The floor plate of our drone has sixteen windows that let spray in to the electronics. Please design one piece that shuts them all from inside, for 200 craft a year.

From the plate's centre: the windows are 36 mm radially by 28 mm, centred at radius 155, 9° either side of 0°, 45°, 90° and so on. Cable-tie holes just inside them must stay open; their outer edges reach radius 134.4. Pillars outside them reach in to 178.5.

Also clear a grommet flange, 14 across, at radius 181 and 135°, and a 5.5 mm hexagonal post at (-155, 0). The radio stands on your piece, held by M3 screws from below at (0, -140) and (0, -160). It gets hosed from underneath.

One flat ring can cover all sixteen windows, so I cut it from 0.5 mm polycarbonate film and glue it to the plate. The film spans a 36 x 28 mm opening without support and is tough enough for a hose. Laser cutting needs no die at 200 a year.

The room on both sides sets the ring. Its bore is 269 mm, just outside the tie holes, which leaves 2.5 mm of glue land inside the windows. Its outside is 354 mm, which clears the pillars by 1.5 mm and leaves over 3 mm of land. Those lands are narrow, so the ring must be placed with care.

A 16 mm cut bites into the rim round the grommet. The post gets an 8 mm hole, and the radio's screws 4.5 mm holes.

The model, in FreeCAD:

```python
"""Window liner."""

import math
import FreeCAD as App
import Part
from FreeCAD import Vector

LINER_D, LINER_BORE, LINER_T = 354, 269, 0.5  # film that shuts the windows from inside
CLEAR = {3: 3.4, 4: 4.5, 5: 5.5, 6: 6.6}
LEAD_ANGLE = 135
LEAD_R = 181
LEAD_HOLE = 10
POWER_HOLES = [(x, y) for x in (-58, 58) for y in (-58, 58)] + [(82, 0), (0, 82), (0, -82), (-155, 0)]
RADIO_Y, RADIO_HOLES = -150, [(0, -10), (0, 10)]


def swung(x, y, degrees):
    c, s = math.cos(math.radians(degrees)), math.sin(math.radians(degrees))
    return x * c - y * s, x * s + y * c


def holes(points, d, depth, z):
    """Holes that go down into the work from height z."""
    return [Part.makeCylinder(d / 2, depth, Vector(x, y, z - depth)) for x, y in points]


def tube(d, wall, length):
    return Part.makeCylinder(d / 2, length).cut(Part.makeCylinder(d / 2 - wall, length))


liner = tube(LINER_D, (LINER_D - LINER_BORE) / 2, LINER_T)
liner = liner.cut(
    holes([swung(LEAD_R, 0, LEAD_ANGLE)], LEAD_HOLE + 6, LINER_T, LINER_T)
    + holes(POWER_HOLES[-1:], 8, LINER_T, LINER_T)
    + holes([(x, RADIO_Y + y) for x, y in RADIO_HOLES], CLEAR[4], LINER_T, LINER_T)
)

result = liner.removeSplitter()
Part.show(result)
```
